A roller carriage on a balancing machine is raised and lowered by an M12 screw that hangs 104 mm down from its underside and does not turn; this nut, turned by a star knob, moves it and carries 600 N, the carriage and half a rotor. The nut runs in a steel beam 97 mm thick, in two bronze bushes of 16 mm bore whose flanges, 24 mm across and 1 mm thick, lie on the beam's upper and lower faces; the knob sits directly under the lower flange, with a 16 mm bore that takes 20 mm of shank and a 4 mm cross hole 9 mm below its top. The carriage's underside must reach from 46 to 95 mm above the beam, nothing may rise toward the rotor, and 240 nuts a year go into dusty shops.

The knob is under the beam and the load above it, so the nut becomes a sleeve right through the beam, turned from C45 and blackened.

Only the top 16 mm are tapped, mostly in the collar. Its 24 mm diameter leaves 6 mm around the M12 thread; in the 15.94 mm shank there would be 2 mm. Below the collar the bore is 12.5 mm and the screw passes freely, which also avoids tapping 134 mm deep.

The collar rests on the upper bush's flange: 600 N on 251 mm² is 2.4 N/mm². Its top is 16 mm above the beam, well below the carriage's lowest working place at 46.

The shank ends 118 mm below the beam's top, 20 mm of it in the knob, with 0.2 mm of end play. The knob's pin crosses the bore at 107 mm. Even with the carriage down on the collar, the screw ends at 88 mm and cannot touch it.

The part in FreeCAD (millimetres):

```python
"""Lift nut. A sleeve through the beam, which the star knob turns; its collar is tapped and bears the load"""

import FreeCAD as App
import Part
from FreeCAD import Vector

RIGHT = Vector(1, 0, 0)
UP = Vector(0, 0, 1)
LEAD_IN = 0.5
FOOT_H = 110
BED_H = 300
BED_TOP = FOOT_H + BED_H
SHAFT_PLAY = 0.06
BASE_H = 147
BASE_TOP = BED_TOP + BASE_H
BEAM_UNDER = 186
BEAM_TOP = 283
LIFT_M = 12
LIFT_COLLAR_D = 24
LIFT_COLLAR = 16
KNOB_PIN = 9
LIFT_CLEAR_D = 12.5
LIFT_JOURNAL = 16
LIFT_FLANGE = 1
KNOB_SEAT = 20
KNOB_TOP = BASE_TOP + BEAM_UNDER - LIFT_FLANGE - 0.2


def turned(points):
    """Revolves (radius, z) points about z."""
    profile = Part.makePolygon([Vector(r, 0, z) for r, z in points + points[:1]])
    return Part.Face(profile).revolve(Vector(0, 0, 0), UP, 360)


foot, journal, collar = KNOB_TOP - BASE_TOP - BEAM_TOP - KNOB_SEAT, (LIFT_JOURNAL - SHAFT_PLAY) / 2, LIFT_COLLAR_D / 2
sleeve = turned([(LIFT_CLEAR_D / 2, foot), (journal - LEAD_IN, foot), (journal, foot + 1), (journal, LIFT_FLANGE), (collar, LIFT_FLANGE), (collar, LIFT_COLLAR - 1), (collar - 1, LIFT_COLLAR),
                 (LIFT_M / 2, LIFT_COLLAR), (LIFT_M / 2, 0), (LIFT_CLEAR_D / 2, 0)])
sleeve = sleeve.cut(Part.makeCylinder(4 / 2, LIFT_COLLAR_D, Vector(-collar, 0, foot + KNOB_SEAT - KNOB_PIN), RIGHT))

result = sleeve
Part.show(result)
```
